Needed: the part that holds a small motor and its first gear in line inside a toy's gear unit. 30,000 a year.

Datum: the output axis, and the plane of three ribs in the case on which the part rests. Positive is toward the gears.
- Motor: axis at (-3.1, 0), can 20 mm with flats 15 mm apart, front face at -1.6. Its nose is 6 mm across and 1.6 mm long. Stall torque 3.5 mN m.
- First gear: turns on a fixed steel pin, 1.5 x 12 mm with a knurled end to press in, at (5.9, -0.2). It must run 9.0 mm from the motor axis. Outer face at +0.6.
- Second gear: axis (6.7, 6.7), face at +3.7. Output gear: on the datum axis, face at +6.6. All three gears need an end stop on this side.
- Tooth load on the first gear: 5.5 N, 5 mm above the datum plane.
- Room: an octagon with unequal sides, 27.1 mm across the four flats that are square to the axes of these coordinates, and 31.0 mm across the four slanting ones. The ribs stand at three of the slanting flats.

The 9.0 mm between motor and first gear matters most, since the teeth are fine. One ABS moulding therefore locates both, and the distance depends on one mould only.

A 1.6 mm plate fills the space between the ribs and the motor. A 6.06 mm hole centres the motor's nose. A collar 3.4 mm deep follows the can's flats and takes the stall torque.

The gear pin is loaded beyond the plate: 5.5 N x 4.7 mm = 26 N mm. The plate alone would give it too short a hold, so a boss beside the motor makes the seat 5.9 mm deep.

Three pads of different heights stop the gears endways, with 0.3 mm of play at the first and output gears and 0.1 mm at the second. Straight teeth hardly push the gears endways, so friction stays low. The plate is 27 mm across and cut back on one side, where the gate's scar would otherwise foul the case.

The part in CadQuery (millimetres):

```python
"""Motor carrier."""

from math import acos, atan2, cos, degrees, dist, radians, sin, sqrt, tan
import cadquery as cq

DRAFT = 1
FINE = 0.5
PINION_TEETH = 8
FIRST_TEETH = 28
SECOND_TEETH = 20
DRIVE_TEETH = 30
FACE = 2.5
END_PLAY = 0.3
FIRST_LONG = 5.7
GATE_ROOM = 0.6  # beside a face that carries a gate's scar
SECOND_AT, OUTPUT_AT = FACE + GATE_ROOM, FIRST_LONG + END_PLAY  # along the train, from the first wheel's outer face
GEAR_PIN_LONG = 12
PIN_SEAT = 1.5
PIN_BOSS = 3.8
CAN_130 = dict(d=20, flats=15, long=25, nose=(6, 1.6), tail=(10, 2), shaft=5.4, core=12.8)
DRIVE_ROOM, DRIVE_CORNER = 13.75, 8.45
CARRIER_THICK = 1.6
DRIVE_CAN = (-3.1, 0)  # x and y


def polar(radius, angle):
    return radius * cos(radians(angle)), radius * sin(radians(angle))


def crossing(a, from_a, b, from_b, side=1):
    """The point at these distances from a and b, on the left (1) or right (-1) of the line from a to b."""
    span = dist(a, b)
    turn = degrees(atan2(b[1] - a[1], b[0] - a[0]) + side * acos((from_a**2 + span**2 - from_b**2) / (2 * from_a * span)))
    return tuple(p + q for p, q in zip(a, polar(from_a, turn)))


def centres(teeth):
    """Centre distance of a fine wheel from its pinion."""
    return FINE * (teeth + PINION_TEETH) / 2


DRIVE_SECOND = polar(centres(DRIVE_TEETH), 45)
DRIVE_FIRST = crossing(DRIVE_CAN, centres(FIRST_TEETH), DRIVE_SECOND, centres(SECOND_TEETH), -1)


def post(d, start, end, at):
    """A round boss along z, d across at its end and wider at its start."""
    wide = d / 2 + abs(end - start) * tan(radians(DRAFT))
    return (
        cq.Workplane("XZ")
        .polyline([(0, start), (wide, start), (d / 2, end), (0, end)])
        .close()
        .revolve(360, (0, 0, 0), (0, 1, 0))
        .translate((*at, 0))
    )


def can_outline(can, more=0.0, z=0.0):
    """The can's round outline with its two flats, drawn at height z."""
    r, x = can["d"] / 2 + more, can["flats"] / 2 + more
    y = sqrt(r**2 - x**2)
    return (
        cq.Workplane("XY", origin=(*DRIVE_CAN, z))
        .moveTo(-x, -y)
        .threePointArc((0, -r), (x, -y))
        .lineTo(x, y)
        .threePointArc((0, r), (-x, y))
        .close()
    )


def octagon(less, edge):
    """Corners of the gear room's outline, cut off at x = edge."""
    a, b = DRIVE_ROOM - less, DRIVE_CORNER - 0.41 * less
    y = a + b - edge
    return [(edge, -y), (edge, y), (b, a), (-b, a), (-a, b), (-a, -b), (-b, -a), (b, -a)]


def make_motor_carrier():
    """The bulkhead between motor and gears. The output axis is z; z = 0 is the motor's front face, 1.6 below the plane of the ribs."""
    thrust = CARRIER_THICK + GATE_ROOM - END_PLAY
    collar, pin_end = -5.4, OUTPUT_AT + GATE_ROOM + CARRIER_THICK - 0.2 - GEAR_PIN_LONG

    plate = (
        cq.Workplane("XY")
        .polyline(octagon(0.25, DRIVE_ROOM - GATE_ROOM - 0.2))
        .close()
        .extrude(CARRIER_THICK, taper=DRAFT)
    )
    can_collar = can_outline(CAN_130, 1.2).extrude(-(collar + 2), taper=DRAFT).mirror("XY")
    second_pad = (
        cq.Workplane("XY", origin=(*DRIVE_SECOND, CARRIER_THICK))
        .center(0, 4.1)
        .rect(3.2, 1.2)
        .extrude(thrust + SECOND_AT + 0.2 - CARRIER_THICK, taper=DRAFT)
    )
    part = (
        plate.union(can_collar)
        .union(post(PIN_BOSS, 0, collar, DRIVE_FIRST))
        # three pads take the thrust of the gears
        .union(post(PIN_BOSS - 0.6, CARRIER_THICK, thrust, DRIVE_FIRST))
        .union(second_pad)
        .union(post(2.4, CARRIER_THICK, thrust + OUTPUT_AT, (-1.7, -5.4)))
    )

    can_seat = can_outline(CAN_130, 0.1, collar - 0.1).extrude(0.1 - collar, taper=0.5)
    nose = cq.Workplane("XY", origin=(*DRIVE_CAN, 0)).circle((CAN_130["nose"][0] + 0.06) / 2).extrude(CARRIER_THICK)
    pin = cq.Workplane("XY", origin=(*DRIVE_FIRST, pin_end)).circle(PIN_SEAT / 2).extrude(thrust - pin_end)
    return part.cut(can_seat).cut(nose).cut(pin)


result = make_motor_carrier()
```
